Closes the gear end of an outdoor actuator and hangs it on a machine. Datum: screw axis, Z forward from the housing's back.

- Machine lug 8 thick, nose radius 14, on a 12 mm pin along X at Z −18; 2000 N both ways, 5 kN in jams.
- Middle plate at Z 63.5: outline 57 × 104, Y −26 to 78, face seal; M4 screws from behind at (±20.5, 71) and (±20.5, −20); 3 mm dowels at (±21.7, −12.4).
- Screw tail reaches Z 4.5; its gear, 41 across, starts at Z 16.5.
- Gear pin: 5 mm, (7.37, 24.10), from Z 3.2. Round it a brake disc, 24 across, Z 5 to 8.5, slot 14.3 × 10.3, must not turn.
- Bush: 8 mm, flange 11 × 1, (−10.94, 35.08), flange Z 7.2 to 8.2.
- Cable plug: (0, 69.5), nose 18 × 9.6, Z 25.5 to 30, seal cord 2; cover 26 × 16 behind it, M3 at (0, 58).
- 20,000 yearly.

The lug's load must spread from one point into a thin box, and many small seats sit on the floor. Die-cast A380 gives both in one piece; only the rim, holes, seats, clevis and plug port are machined.

The clevis is 23 mm across with an 8.2 slot and a 12.2 hole. Beside the hole 58 mm² is left, which gives 34 MPa in a pull and 86 in a jam. The slot reaches 16.5 mm ahead of the pin, clear of the lug's nose. Inside, ribs spread the load over the 3.5 mm floor. They stop short of the axis, where the screw's tail turns.

Walls start at 2.8 mm, but at 2.2 beside the corner screws and 1.7 over the plug's seal, with 0.7° of draft outside and 1.2° inside. A 14 × 10 key on a boss holds the brake disc. The plug's port leaves 1.5 mm for the 2 mm cord, a 25% squeeze. Its lead-in, a 30° cone, alone would open to only 1.8 mm, 0.2 less than the free cord, and its edge could cut the seal as it slides in. So that edge is rounded to a 0.5 mm radius, which opens the mouth to 2.1 mm and leaves 1.1 mm of metal above it. The lead-in is 0.5 mm deep and so ends short of the seal, which starts 0.6 mm in; a wider cone at the same 30° would run under it. The corner screws bear on a flange 8 mm thick.

The model, in build123d:

```python
"""Rear housing."""

from math import acos, atan2, cos, degrees, dist, radians, sin, sqrt, tan
from build123d import *

PIN_HOLE, FORK_SLOT = 12.2, 8.2  # for ISO 2341 clevis pins of 12
WIDTH, HEIGHT, AXIS_HEIGHT = 57, 104, 26
TOP, MIDDLE = HEIGHT - AXIS_HEIGHT, HEIGHT / 2 - AXIS_HEIGHT
CROWN_R, TOP_R, BOTTOM_R, EDGE_R = 600, 13, 11, 1.5
FLANGE_Z = 55.5
PLATE_Z = 63.5
DRAFT = 0.7
WALL, FLOOR, CORE_DRAFT, BOSS_DRAFT, STOCK = 2.8, 3.5, 1.2, 3, 0.4
CORNER_X, CORNER_HIGH, CORNER_LOW = 20.5, 71, -20
CORNERS = [(x, y) for y in (CORNER_HIGH, CORNER_LOW) for x in (-CORNER_X, CORNER_X)]
CHANNEL = dict(reach=4.3, edge=3, least=2)
GEAR_ROOM = dict(reach=3.6, edge=3, least=2)  # clear of the output gear
CLEVIS_D, CLEVIS_L, REAR_PIN_Z, BLEND_D, BLEND_H = 23, 31, -18, 29, 1.5
M3_CORE = 2.5
M4_CLEAR = 4.3
M3_TAP = 8.5
M3_DRILL = 10.5
DOWELS = [(-21.7, -12.4), (21.7, -12.4)]
DOWEL_D = 3
DOWEL_SUNK = 8
PLUG_W, PLUG_H, PLUG_Y, POCKET_Z, PLUG_PLAY = 25, 16, 69.5, 25.5, 0.2
PLUG_BACK = 2
NOSE_W, NOSE_H, PORT_Z = 18, 9.6, 30  # the plug's nose in the housing's port
PLUG_GAP = 1.5
PLUG_SEAT_L = 3.2
APRON_Y, PLUG_SCREW_AT, TAB_R = 59, (0, 58), 4
MOTOR_AT = (0, 50)
FIRST, SECOND, THIRD = (0.5, 20, 54), (0.7, 15, 46), (0.8, 13, 50)  # gear stages: module, teeth of pinion and wheel
SHAFT_D = 5
PRESS = 0.02
END_FLOAT = 0.3
BUSH_D = 8
BUSH_FLANGE = 1
BUSH_BOSS = 12
SECOND_Z = 8.5
BOSS_Z = SECOND_Z - END_FLOAT - BUSH_FLANGE
DRILLED_Z, REAMED_Z = 2.2, 2.7  # the floors of the shafts' seats in the rear housing
GEAR_PIN_SLIP = 0.03
CLUSTER_ANGLE = 73
BRAKE_D = 24
BRAKE_Z = 5
KEY_L = 14
KEY_W = 10
UP = (Align.CENTER, Align.CENTER, Align.MIN)
CUT = Mode.SUBTRACT


def polar(r, angle, about=(0, 0)):
    return about[0] + r * cos(radians(angle)), about[1] + r * sin(radians(angle))


def heading(a, b):
    return degrees(atan2(b[1] - a[1], b[0] - a[0]))


def centres(stage):
    module, pinion, wheel = stage
    return module * (pinion + wheel) / 2


CLUSTER_AT = polar(centres(THIRD), CLUSTER_ANGLE)
SPAN = dist(CLUSTER_AT, MOTOR_AT)
SWING = degrees(acos((SPAN**2 + centres(SECOND) ** 2 - centres(FIRST) ** 2) / (2 * SPAN * centres(SECOND))))
LAYSHAFT_AT = polar(centres(SECOND), heading(CLUSTER_AT, MOTOR_AT) + SWING, CLUSTER_AT)


def drafted(sketch, z0, z1, angle, end_r=0):
    """A prism from z0 to z1 that narrows by its draft, with its far edge rounded."""
    with BuildPart() as prisms:
        for face in sketch.faces():
            with BuildPart() as prism:
                extrude(face, abs(z1 - z0), dir=(0, 0, 1))
                draft(prism.faces().filter_by(Plane.XY, reverse=True), Plane.XY, angle)
                if end_r:
                    fillet(prism.edges().group_by(Axis.Z)[-1], end_r)
    return Pos(0, 0, z0) * (prisms.part if z1 > z0 else prisms.part.mirror(Plane.XY))


def pegs(d, z0, z1, places=((0, 0),), draft=0, mode=Mode.ADD):
    """Round bosses or holes, d across at z0, that narrow toward z1 by their draft."""
    length = abs(z1 - z0)
    with Locations(*[Location((x, y, z0), (0 if z1 > z0 else 180, 0, 0)) for x, y in places]):
        if draft:
            Cone(d / 2, d / 2 - length * tan(radians(draft)), length, align=UP, mode=mode)
        else:
            Cylinder(d / 2, length, align=UP, mode=mode)


def crowned(inset=0):
    """The housing's section with its bowed sides, corners left sharp."""
    low, high, belly, r = inset - AXIS_HEIGHT, TOP - inset, WIDTH / 2 - inset, CROWN_R - inset
    corner = belly - r + sqrt(r**2 - (HEIGHT / 2 - inset) ** 2)
    with BuildSketch() as section:
        with BuildLine():
            ThreePointArc((corner, low), (belly, MIDDLE), (corner, high))
            Line((corner, high), (-corner, high))
            ThreePointArc((-corner, high), (-belly, MIDDLE), (-corner, low))
            Line((-corner, low), (corner, low))
        make_face()
    return section.sketch


def outline():
    with BuildSketch() as section:
        add(crowned())
        fillet(section.vertices().group_by(Axis.Y)[-1], TOP_R)
        fillet(section.vertices().group_by(Axis.Y)[0], BOTTOM_R)
    return section.sketch


def notched(inset, reach, edge, least):
    """The section less a channel round each corner screw."""
    with BuildSketch() as section:
        add(crowned(inset))
        with Locations(*[(x + (10 if x > 0 else -10), y + (10 if y > 0 else -10)) for x, y in CORNERS]):
            side = 20 + 2 * (reach + inset)
            RectangleRounded(side, side, reach + inset, mode=CUT)
        beyond = [v for v in section.vertices() if abs(v.X) > CORNER_X + 1 or not CORNER_LOW - 1 < v.Y < CORNER_HIGH + 1]
        fillet(beyond, max(edge - inset, least))
    return section.sketch


def nose_section(grow):
    with BuildSketch() as section:
        with Locations((0, PLUG_Y)):
            SlotOverall(NOSE_W + 2 * grow, NOSE_H + 2 * grow)
    return section.sketch


def brake_key(play=0):
    with BuildSketch() as section:
        SlotOverall(KEY_L + play, KEY_W + play)
    return section.sketch


def plug_room(play):
    """What the plug cover takes out of the housing's top rear edge."""
    grow = play + POCKET_Z * tan(radians(1))
    with BuildSketch() as body:
        with Locations((0, PLUG_Y - PLUG_H / 2 - grow)):
            RectangleRounded(PLUG_W + 2 * grow, 2 * PLUG_H, 1.5, align=(Align.CENTER, Align.MIN))
    with BuildPart() as room:
        add(drafted(body.sketch, 0, POCKET_Z, 1))
        with BuildSketch():
            with Locations((0, APRON_Y - play)):
                Rectangle(PLUG_W + 2 * grow, 2 * PLUG_H, align=(Align.CENTER, Align.MIN))
            with Locations(PLUG_SCREW_AT):
                Circle(TAB_R + play)
        extrude(amount=PLUG_BACK)
    return room.part


def rear_casting():
    rim = PLATE_Z + STOCK
    with BuildSketch() as pocket_wall:
        with Locations((0, TOP)):
            RectangleRounded(PLUG_W + 2 * WALL + 2, 2 * (PLUG_H + WALL + 1.5), 3)
        with Locations(PLUG_SCREW_AT):
            Circle(3.8)
    with BuildSketch() as ribs:  # they spread the clevis load
        Rectangle(WIDTH, WALL)
        with Locations((0, -AXIS_HEIGHT)):
            Rectangle(WALL, 20, align=(Align.CENTER, Align.MIN))
        Circle(9, mode=CUT)
    with BuildSketch() as dowel_pads:
        with Locations(*[(x + (4 if x > 0 else -4), y - 4) for x, y in DOWELS]):
            RectangleRounded(8 + 2 * DOWEL_D, 8 + 2 * DOWEL_D, DOWEL_D)
    with BuildPart() as room:
        add(drafted(notched(WALL, **GEAR_ROOM), rim, FLOOR, CORE_DRAFT, 0.6))
        add(drafted(dowel_pads.sketch, rim, 0, -1), mode=CUT)
        add(drafted(pocket_wall.sketch, 0, PORT_Z, CORE_DRAFT), mode=CUT)
        add(drafted(ribs.sketch, FLOOR - 1, FLOOR + 4.5, BOSS_DRAFT), mode=CUT)
        pegs(BUSH_BOSS, BOSS_Z, 0, [LAYSHAFT_AT], -BOSS_DRAFT, CUT)
        pegs(BRAKE_D, BRAKE_Z, 0, [CLUSTER_AT], -BOSS_DRAFT, CUT)
        fillet([root.edge() for floor in room.faces().group_by(Axis.Z)[0] for root in floor.inner_wires()], 1)
        add(Pos(CLUSTER_AT) * drafted(brake_key(), BRAKE_Z, SECOND_Z - 0.7, BOSS_DRAFT), mode=CUT)
    with BuildSketch() as slot:
        Rectangle(FORK_SLOT - STOCK, 2 * CLEVIS_D)
    with BuildPart() as casting:
        add(drafted(notched(0, **CHANNEL), rim, 0, DRAFT, EDGE_R))
        split(bisect_by=Plane.XY.offset(FLANGE_Z + 1), keep=Keep.BOTTOM)
        add(drafted(outline(), rim, FLANGE_Z, DRAFT, 0.6))
        pegs(BLEND_D, 0, -BLEND_H, draft=10)
        fillet(casting.edges().group_by(Axis.Z)[0], 1.2)
        pegs(CLEVIS_D, -BLEND_H, -CLEVIS_L, draft=DRAFT)
        fillet(casting.edges().group_by(Axis.Z)[0], 0.6)
        add(drafted(slot.sketch, -CLEVIS_L, -BLEND_H - STOCK, 1.5), mode=CUT)
        add(room.part, mode=CUT)
        add(plug_room(PLUG_PLAY), mode=CUT)
        add(drafted(nose_section(-0.2), POCKET_Z, PORT_Z, BOSS_DRAFT), mode=CUT)
        add(drafted(nose_section(PLUG_GAP - STOCK), POCKET_Z, POCKET_Z + PLUG_SEAT_L - STOCK, BOSS_DRAFT), mode=CUT)
        pegs(BUSH_D - 2 * STOCK, BOSS_Z, DRILLED_Z + STOCK, [LAYSHAFT_AT], BOSS_DRAFT, CUT)
    return casting.part


with BuildPart() as housing:
    add(rear_casting())
    split(bisect_by=Plane.XY.offset(PLATE_Z), keep=Keep.BOTTOM)
    pegs(M4_CLEAR, FLANGE_Z, PLATE_Z, CORNERS, mode=CUT)
    pegs(DOWEL_D - PRESS, PLATE_Z, PLATE_Z - DOWEL_SUNK - 1, DOWELS, mode=CUT)
    pegs(DOWEL_D - 0.2, PLATE_Z, PLATE_Z - DOWEL_SUNK - 2, DOWELS, mode=CUT)
    for d, place in ((BUSH_D, LAYSHAFT_AT), (SHAFT_D + GEAR_PIN_SLIP, CLUSTER_AT)):
        pegs(d, SECOND_Z, REAMED_Z, [place], mode=CUT)
        pegs(round(d) - 0.2, SECOND_Z, DRILLED_Z, [place], mode=CUT)
    extrude(Pos(0, 0, POCKET_Z) * nose_section(PLUG_PLAY / 2), PORT_Z - POCKET_Z, mode=CUT)
    extrude(Pos(0, 0, POCKET_Z) * nose_section(PLUG_GAP), PLUG_SEAT_L, mode=CUT)
    add(drafted(nose_section(PLUG_GAP + 0.3), POCKET_Z, POCKET_Z + 1, 30), mode=CUT)  # lead-in for the seal
    pocket_floor = housing.faces().filter_by(Plane.XY).filter_by_position(Axis.Z, POCKET_Z - 0.1, POCKET_Z + 0.1)[0]
    fillet(pocket_floor.inner_wires()[0].edges(), 0.5)  # opens the port's mouth wider than the seal's free cord
    pegs(3, PLUG_BACK, PLUG_BACK + M3_TAP, [PLUG_SCREW_AT], mode=CUT)
    pegs(M3_CORE, PLUG_BACK, PLUG_BACK + M3_DRILL, [PLUG_SCREW_AT], mode=CUT)
    with Locations((0, 0, -CLEVIS_L)):
        Box(FORK_SLOT, BLEND_D, CLEVIS_L - BLEND_H, align=UP, mode=CUT)
    with Locations((0, 0, REAR_PIN_Z)):
        Cylinder(PIN_HOLE / 2, BLEND_D, rotation=(0, 90, 0), mode=CUT)

result = housing.part
```
